- Rear connection panel of a 500 W generator, standing on a steel deck inside a plastic cover.
- Datum: deck top on the centreline. Positions are (across, up) in mm, seen with x positive toward the cabinet's right from the front.
- Mains inlet: cut-out 48 × 28 at (−90, 85), M3 screws 20 above and below its centre.
- Output socket: M16 thread at (95, 92).
- Fan: 60 mm square at (−10, 56), M4 screws on a 50 mm square. Its air leaves again through this panel, around (80, 52).
- Earth studs M4 at (−55, 65) and (40, 92).
- The cover's rear opening is 250 wide and ends 117 up. Three ribs above it, at −90, 0 and 90, have slots about 1.8 wide, open from 118 and closed at 128.
- Pulling the mains plug takes up to 50 N.
- Fingers must stay out. 1,500 a year.

The plug's pull decides the height. Held at the deck alone, a 1.2 mm sheet would bend at least 1.2 mm at the inlet under 50 N. I make the panel 126 mm tall, so that its top edge sits in the cover's three slots and both ends are held.

It is an L of 1.2 mm DC01, laser-cut and bent once, with a 16 mm foot for spot welds to the deck. At 266 mm wide it laps the cover's opening by 8 mm on each side.

The fan grille is nine 4 mm slots that follow the rotor's circle, about 1,590 mm² open. The outlet has eleven slots, 48 × 4 mm, about 2,070 mm², so it isn't the tighter end of the air path. Fingers don't pass 4 mm. The inlet's screw holes are 4.2 mm, for M3 clinch nuts, since the sheet is too thin to tap.

CAD program (CadQuery, mm):

```python
"""Socket panel, with z = 0 at the deck's top. The places of its holes are listed with heights from the cabinet's base, DECK_Z lower."""

from math import sqrt
import cadquery as cq

SHEET = 1.2
BEND_R = 1.2
DECK_Z = 390
CLEAR = {3: 3.4, 4: 4.5, 5: 5.5}
CLINCH = {3: (4.2, 6.3, 1.5), 4: (5.4, 7.9, 2)}  # hole, body, height
GX_THREAD = 16
PANEL_W = 266
PANEL_H = 126
PANEL_FOOT = 16
FAN_AT = (-10, 446)
FAN_SCREWS = [(FAN_AT[0] + x, FAN_AT[1] + z) for x in (-25, 25) for z in (-25, 25)]
INLET_AT = (-90, 475)
INLET_CUT = (48, 28)
INLET_SCREWS = (-20, 20)
OUTLET_AT, VENTS_AT = (95, 482), (80, 442)
EARTH_STUDS = [(-55, 455), (40, 482)]


def angle(foot, upright, length):
    """Bent sheet along y, its heel on the y axis, foot toward +x and upright toward +z."""
    return (
        cq.Workplane("XZ")
        .polyline([(0, 0), (foot, 0), (foot, SHEET), (SHEET, SHEET), (SHEET, upright), (0, upright)])
        .close()
        .extrude(length / 2, both=True)
        .edges(cq.selectors.NearestToPointSelector((SHEET, 0, SHEET)))
        .fillet(BEND_R)
        .edges(cq.selectors.NearestToPointSelector((0, 0, 0)))
        .fillet(BEND_R + SHEET)
    )


panel = angle(PANEL_FOOT, PANEL_H, PANEL_W).rotate((0, 0, 0), (0, 0, 1), -90)

cuts = (
    cq.Workplane("XZ", origin=(0, 0, -DECK_Z))
    .pushPoints([INLET_AT])
    .rect(*INLET_CUT)
    .pushPoints([(INLET_AT[0], INLET_AT[1] + z) for z in INLET_SCREWS])
    .circle(CLINCH[3][0] / 2)
    .pushPoints([OUTLET_AT])
    .circle(GX_THREAD / 2 + 0.15)
    .pushPoints(EARTH_STUDS)
    .circle(2)
    .pushPoints(FAN_SCREWS)
    .circle(CLEAR[4] / 2)
)
for x in range(-24, 25, 6):  # fan grille
    cuts = cuts.pushPoints([(FAN_AT[0] + x, FAN_AT[1])]).slot2D(2 * round(sqrt(28**2 - x**2)), 4, 90)
cuts = cuts.pushPoints([(VENTS_AT[0] + 7 * i, VENTS_AT[1]) for i in range(-5, 6)]).slot2D(48, 4, 90)

result = panel.cut(cuts.extrude(SHEET))
```
